Third of four jaws in an 80 mm scroll chuck. Datum: the jaw's inner tip and the underside of its teeth.
- Grips bar of 3 to 20 mm at the tip, and bores of 25 to 60 mm from inside. The tip travels from 1 to 12 mm radius, and four jaws close together.
- Guide: 12 mm wide, with ribs leaving 7.2 mm between heights 5 and 11.5 mm. The chuck's face is at 15 mm.
- Spiral: 5 mm pitch, winding outward counterclockwise as seen from the chuck's face, ridge 2.4 mm wide, reaching 2.3 mm up into the teeth. For this guide a tooth's middle lies 6.25 mm from the tip, and the others follow at the pitch. At least two must stay in mesh.
- Must be told apart from the other three jaws.
- Grip force: 2 kN usual, 5.3 kN at most.
- Chips, mist, steel work. 2,000 a year.

A hard gripping face and a tough tooth root point to 42CrMo4, milled, hardened, then ground on the sides, grooves and gripping faces.

The jaw is 32 mm long, 11.96 wide and 31 high, so 16 mm stands out of the chuck. The tip is bevelled at 45 degrees to a 1.8 mm land, which lets four jaws close on 2 mm.

Five teeth, 2.4 mm thick in the middle, run from 6.25 to 26.25 mm. The spiral's curve changes with radius, so their outer flanks have 13 mm radius and their inner ones 28 mm. With two in mesh, 5.3 kN shears them at 5,300 / (2 x 2.14 x 11.96) = 104 MPa over their mean thickness. Bending is harder on them: the ridge pushes at mid-height, 2.5 - 2.3 / 2 = 1.35 mm from the root, which gives 6 x 2,650 x 1.35 / (11.96 x 2.14²) = 392 MPa. Hardened and tempered 42CrMo4 yields at about 900 MPa in this thickness, so the teeth hold.

The back drops in two steps, 10.5 and 21.5 mm from the tip. Their outward faces grip bores from 23 to 67 mm. Grooves 1 mm deep make tip and steps bite. Three dots underneath identify the jaw.

The part in OpenSCAD (millimetres):

```openscad
// Jaw 3.

$fn = 96;

SPIRAL_PITCH = 5;
JAW_L = 32;
JAW_W = 11.96;
JAW_NECK = 7;
JAW_LAND = 1.8;
JAW_END_R = 20;
JAW_ROOT = 2.5;
JAW_GROOVE = [4.98, 11.52];
JAW_STEPS = [10.5, 21.5];
JAW_LEVELS = [18, 24.5, 31];
STEP_R = [12, 22];
SERRATION_W = 1.8;
SERRATION_DEPTH = 1;
SERRATION_Z = [0.4, 3.7];
NOSE_SERRATION_Z = [16, 21, 26];
JAW_TEETH = 5;
FIRST_TOOTH = 0.75 * SPIRAL_PITCH;
TOOTH_W = 2.4;
TOOTH_OUTER_R = 13;
TOOTH_INNER_R = 28;
MARK_D = 1.2;
MARK_PITCH = 2.2;
JAW_MARK_X = 30.3;
JAW_MARK_DEPTH = 0.2;

ARC_STEPS = 48;
eps = 0.01;

function drill_point(d) = d / 2 / tan(70);

// A blind hole along -z.
module drilled(d, depth) {
    rotate_extrude()
        polygon([[0, eps], [d / 2, eps], [d / 2, -depth], [0, -depth - drill_point(d)]]);
}

SPIRAL_OFFSET = SPIRAL_PITCH / (2 * PI);

// Points of an arc across a jaw, from -y to +y, that is furthest from the nose at (x, y).
function across(x, r, y = 0, half = JAW_W / 2 + 1) = [
    for (i = [0 : ARC_STEPS])
        let (v = half * (2 * i / ARC_STEPS - 1))
        [x - r + sqrt(r * r - (v - y) * (v - y)), v]
];

// The face between two arcs across a jaw.
module between(near, far) {
    polygon(concat(near, [for (i = [len(far) - 1 : -1 : 0]) far[i]]));
}

function tooth_middles(number) = [
    for (k = [0 : JAW_TEETH - 1]) FIRST_TOOTH + (k + (number - 1) / 4) * SPIRAL_PITCH
];

module tooth(x) {
    linear_extrude(JAW_ROOT + eps)
        between(across(x - TOOTH_W / 2, TOOTH_INNER_R, SPIRAL_OFFSET),
                across(x + TOOTH_W / 2, TOOTH_OUTER_R, SPIRAL_OFFSET));
}

function jaw_marks(number) = [
    for (dot = [0 : number - 1]) [JAW_MARK_X, (dot - (number - 1) / 2) * MARK_PITCH]
];

JAW_BEVEL = (JAW_W - JAW_LAND) / 2;
number = 3;

module plan() {
    polygon(concat(
        across(JAW_L, JAW_END_R, half = JAW_W / 2),
        [[JAW_BEVEL, JAW_W / 2], [0, JAW_LAND / 2], [0, -JAW_LAND / 2], [JAW_BEVEL, -JAW_W / 2]]
    ));
}

module blank() {
    intersection() {
        union() {
            translate([-1, -JAW_W / 2 - 1, JAW_ROOT])
                cube([JAW_L + 2, JAW_W + 2, JAW_LEVELS[2] - JAW_ROOT + 1]);
            for (x = tooth_middles(number))
                tooth(x);
        }
        linear_extrude(JAW_LEVELS[2])
            plan();
    }
}

module grooves() {
    for (side = [-1, 1])
        translate([JAW_L / 2, side * (JAW_NECK + JAW_W) / 2, (JAW_GROOVE[0] + JAW_GROOVE[1]) / 2])
            cube([JAW_L + 2, JAW_W, JAW_GROOVE[1] - JAW_GROOVE[0]], center = true);
}

// The room above a step, with the serrations in its wall.
module step(x, r, floor_z) {
    clear = across(JAW_L + 3, JAW_L);
    translate([0, 0, floor_z])
        linear_extrude(JAW_LEVELS[2])
            between(across(x, r), clear);
    for (z = SERRATION_Z)
        translate([0, 0, floor_z + z])
            linear_extrude(SERRATION_W)
                between(across(x - SERRATION_DEPTH, r - SERRATION_DEPTH), clear);
}

difference() {
    blank();
    grooves();
    for (i = [0, 1])
        step(JAW_STEPS[i], STEP_R[i], JAW_LEVELS[1 - i]);
    for (p = jaw_marks(number))
        translate([p[0], p[1], JAW_ROOT])
            rotate([180, 0, 0])
                drilled(MARK_D, JAW_MARK_DEPTH);
    for (z = NOSE_SERRATION_Z)
        translate([-SERRATION_DEPTH, -JAW_W / 2, z])
            cube([2 * SERRATION_DEPTH, JAW_W, SERRATION_W]);
}
```
